This shaft drives the cylinder barrel of an axial piston pump with 696 N·m at 1,800 rpm. Positions count back from the mounting face.

- Coupling: 50 k6, from -92 to -10, key 14 x 9 x 70, M16 thread in the end.
- Lip seal for 55 mm, from -4 to 3.
- Front roller bearing, bore 60, from 11 to 33. It locates the shaft both ways.
- Barrel hub from 102 to 154: involute spline, module 1.25, 40 teeth, 25° flanks. The barrel floats on it and pushes sideways with 19 kN at 125.
- Rear roller bearing, bore 35, from 248 to 271, free to slide.

The shaft goes in from the front, through a 72 mm hole from 38 to 52 and a 62 mm passage in the tilting cradle from there to 111. Behind the hub the barrel leaves 54 mm. It runs in oil, and we need 1,200 a year.

The seal track, bearing seats and spline need hard surfaces over a tough core, so the shaft is turned from 16MnCr5, hobbed, carburised and ground.

- Bending peaks under the spline. The front bearing carries 19 × 134.5 / 237.5 = 10.8 kN; times 103 mm, over a 46.9 mm root, that gives 110 MPa. Torsion in the 46.8 mm waist adds 35 MPa.
- The waists beside the spline lie just below its root, so the hob can run out.
- Between bearing and spline the shaft is 56 mm thick. This limits its tilt and still clears the 62 mm passage.
- A 69 mm shoulder and a circlip groove hold the front bearing both ways. The rear seat is plain.
- A cone from 50 to 55 mm leads the seal's lip on.
- The keyway is 5.5 mm deep. On that side the key presses with 27.8 kN / (5.5 × 56 mm) = 90 MPa.

The model, in CadQuery:

```python
"""Shaft."""

from math import acos, cos, degrees, pi, radians, sin, tan
import cadquery as cq

SIDES = (-1, 1)
EDGE, LEAD_IN = 0.5, 1.5  # chamfers: plain, and where a fit enters
TIGHT = 0.02
SHAFT_D, SHAFT_END, SHAFT_COLLAR = 50, -92, -10
KEY_L = 70
KEY_W = 14
KEY_DEPTH = 5.5
KEY_X = -52
FLOOR_X = 52
FRONT_BEARING_BORE, FRONT_BEARING_W, FRONT_BEARING_X = 60, 22, 11  # NUP 212
REAR_BEARING_BORE, REAR_BEARING_W, REAR_BEARING_X = 35, 23, 248  # NU 2207
LIP_SEAL_BORE, LIP_SEAL_X = 55, -4  # with a short lip for case pressure
SHAFT_CLIP_BORE, SHAFT_CLIP_X = 57, 9  # DIN 471 60 x 2
CLIP_PLAY = 0.15
MODULE, TEETH, FLANK_ANGLE, SPLINE_START, SPLINE_END = 1.25, 40, 25, 109, 156
DRILL_POINT = tan(radians(20)) / 2


def band(bore, d, start, end):
    """Half section of a ring or a groove."""
    return [(bore / 2, start), (d / 2, start), (d / 2, end), (bore / 2, end)]


def turned(profile):
    """Revolves a half section of (radius, z) points about the shaft axis."""
    return cq.Workplane("XZ").polyline(profile).close().revolve(360, (0, 0, 0), (0, 1, 0))


def polar(r, angle):
    return r * cos(radians(angle)), r * sin(radians(angle))


BEARING_BACK = FRONT_BEARING_X + FRONT_BEARING_W
PITCH_R = MODULE * TEETH / 2
WAIST_R, TRUNK_R, SHOULDER_R = 23.4, 28, 34.5  # 19 kN across the spline tilt it by under 4 minutes in the bearings
SEAT_R, TAIL_R = (FRONT_BEARING_BORE + TIGHT) / 2, (REAR_BEARING_BORE + TIGHT) / 2  # m6
TAIL_END = REAR_BEARING_X + REAR_BEARING_W + 1
SHAFT_FRONT = [(SHAFT_D / 2 - LEAD_IN, SHAFT_END), (SHAFT_D / 2, SHAFT_END + LEAD_IN), (SHAFT_D / 2, SHAFT_COLLAR),
               (LIP_SEAL_BORE / 2, LIP_SEAL_X - 1), (LIP_SEAL_BORE / 2, SHAFT_CLIP_X - 4.5),  # a cone leads the lip on, DIN 3760
               (SEAT_R - EDGE, SHAFT_CLIP_X - 4.5), (SEAT_R, SHAFT_CLIP_X - 3), (SEAT_R, BEARING_BACK), (SHOULDER_R, BEARING_BACK)]
SHAFT_REAR = [(SHOULDER_R, BEARING_BACK + 6), (TRUNK_R, FLOOR_X), (TRUNK_R, SPLINE_START - 28), (WAIST_R, SPLINE_START - 16), (WAIST_R, SPLINE_START - 8),
              (PITCH_R + MODULE, SPLINE_START), (PITCH_R + MODULE, SPLINE_END), (WAIST_R, SPLINE_END + 4), (WAIST_R, REAR_BEARING_X - 5),
              (TAIL_R + 3.5, REAR_BEARING_X), (TAIL_R, REAR_BEARING_X), (TAIL_R, TAIL_END - LEAD_IN), (TAIL_R - EDGE, TAIL_END)]
SHAFT_GROOVE = band(SHAFT_CLIP_BORE, FRONT_BEARING_BORE + 1, SHAFT_CLIP_X - CLIP_PLAY, FRONT_BEARING_X)
SHAFT_CENTRE = [(0, SHAFT_END), (21 / 2, SHAFT_END), (21 / 2, SHAFT_END + 3),  # DIN 332 D M16 with a flat recess for its cone
                (16 / 2, SHAFT_END + 3), (16 / 2, SHAFT_END + 36), (14 / 2, SHAFT_END + 36),
                (14 / 2, SHAFT_END + 42), (0, SHAFT_END + 42 + 14 * DRILL_POINT)]
TAIL_CENTRE = [(0, TAIL_END), (4 / 2, TAIL_END), (4 / 2, TAIL_END - 6), (0, TAIL_END - 6 - 4 * DRILL_POINT)]


def spline(root, tip, backlash=0):
    """Root, pitch and tip point of every involute flank, in order round the axis."""
    involute = lambda r: tan(a := acos(PITCH_R * cos(radians(FLANK_ANGLE)) / r)) - a
    half = lambda r: degrees((pi * MODULE / 2 + backlash) / 2 / PITCH_R + involute(PITCH_R) - involute(r))
    return [[polar(r, 360 * tooth / TEETH + side * half(r)) for r in (root, PITCH_R, tip)[::-side]] for tooth in range(TEETH) for side in SIDES]


def spline_outline(workplane, flanks):
    """Draws the closed outline of the spline on the workplane."""
    workplane = workplane.moveTo(*flanks[0][0]).threePointArc(*flanks[0][1:])
    for start, middle, end in flanks[1:]:
        workplane = workplane.lineTo(*start).threePointArc(middle, end)
    return workplane.close()


shaft = turned([(0, SHAFT_END)] + SHAFT_FRONT + SHAFT_REAR + [(0, TAIL_END)])
shaft = shaft.cut(turned(SHAFT_GROOVE))

tooth_gaps = spline_outline(
    cq.Workplane("XY", origin=(0, 0, SPLINE_START - 8)).circle(TRUNK_R),
    spline(PITCH_R - 1.25 * MODULE, PITCH_R + MODULE + 0.05),
).extrude(SPLINE_END - SPLINE_START + 12)
shaft = shaft.cut(tooth_gaps)

keyway = (
    cq.Workplane("YZ", origin=(SHAFT_D / 2, 0, KEY_X))
    .slot2D(KEY_L, KEY_W - TIGHT, 90)  # P9
    .extrude(-KEY_DEPTH)
)
shaft = shaft.cut(keyway)

shaft = shaft.cut(turned(SHAFT_CENTRE)).cut(turned(TAIL_CENTRE))

result = shaft
```
